The upper end of a fuse carrier's glass-epoxy tube needs an end piece that seats the fuse link and takes a screw cap. Heights are from the tube's upper end.

- Tube: 25.4 mm outside. A liner with a 13 mm bore ends flush with it.
- Link: a 19 mm button, 2 mm thick, its edges rounded to 0.5 mm, with its underside at 22 mm. Below it a 12 mm sheath runs down into the liner.
- Cap: M22 x 1.5 inside, with its rim at 6 mm and its roof at 24 mm. It must clamp the button firmly, as the current passes from cap to button.
- The carrier enters its housing through a 32.6 mm guide.
- The stick's push or pull brings at most 150 N along the tube. Gas recoil goes from the cap straight to a fixed stop.
- Links are changed outdoors by hand.
- 20,000 a year are wanted.

A thread that is opened at every link change, on a round part, points to free-cutting brass turned from bar. The finished part is silvered.

The neck carries the M22 x 1.5 thread and ends at 22 mm. With its 13 mm bore it supports the button over a width of 2.5 mm and lets the sheath through. The shoulder below lies at 4 mm, 2 mm short of the cap's rim, so the cap tightens on the button and never on the shoulder. A relief 3 mm wide lets the threading tool run out, and leaves a 3.5 mm wall.

The socket is 25.8 mm across, which allows 0.2 mm of epoxy round the tube. It is 20 mm deep, so 150 N puts 150 / (π × 25.4 × 20) = 0.09 MPa on the bond.

The 28 mm body leaves 1.1 mm of brass round the socket and clears the guide by 2.3 mm.

The model, in OpenSCAD:

```openscad
// Upper ferrule. z = 0 is its lower end; the tube's upper end is at z = 20.

$fn = 96;

EDGE = 0.5;  // chamfer on turned edges
GLUE = 0.2;  // epoxy line
TUBE_D = 25.4;
LINER_BORE = 13;
SOCKET_L = 20;
RELIEF_W = 3;
RELIEF_DEPTH = 1;
THREAD_CHAMFER = 1.2;
CAP_THREAD = 22;
UPPER_D = 28;
UPPER_BODY_L = 24;
UPPER_NECK_L = 18;

r = UPPER_D / 2;
neck = CAP_THREAD / 2;
socket = TUBE_D / 2 + GLUE;
top = UPPER_BODY_L + UPPER_NECK_L;

rotate_extrude()
    polygon([
        [socket, 0],
        [r - EDGE, 0],
        [r, EDGE],
        [r, UPPER_BODY_L - THREAD_CHAMFER],
        [r - THREAD_CHAMFER, UPPER_BODY_L],
        [neck - RELIEF_DEPTH, UPPER_BODY_L],
        [neck - RELIEF_DEPTH, UPPER_BODY_L + RELIEF_W],
        [neck, UPPER_BODY_L + RELIEF_W],
        [neck, top - THREAD_CHAMFER],
        [neck - THREAD_CHAMFER, top],
        [LINER_BORE / 2, top],
        [LINER_BORE / 2, SOCKET_L],
        [socket, SOCKET_L]
    ]);
```
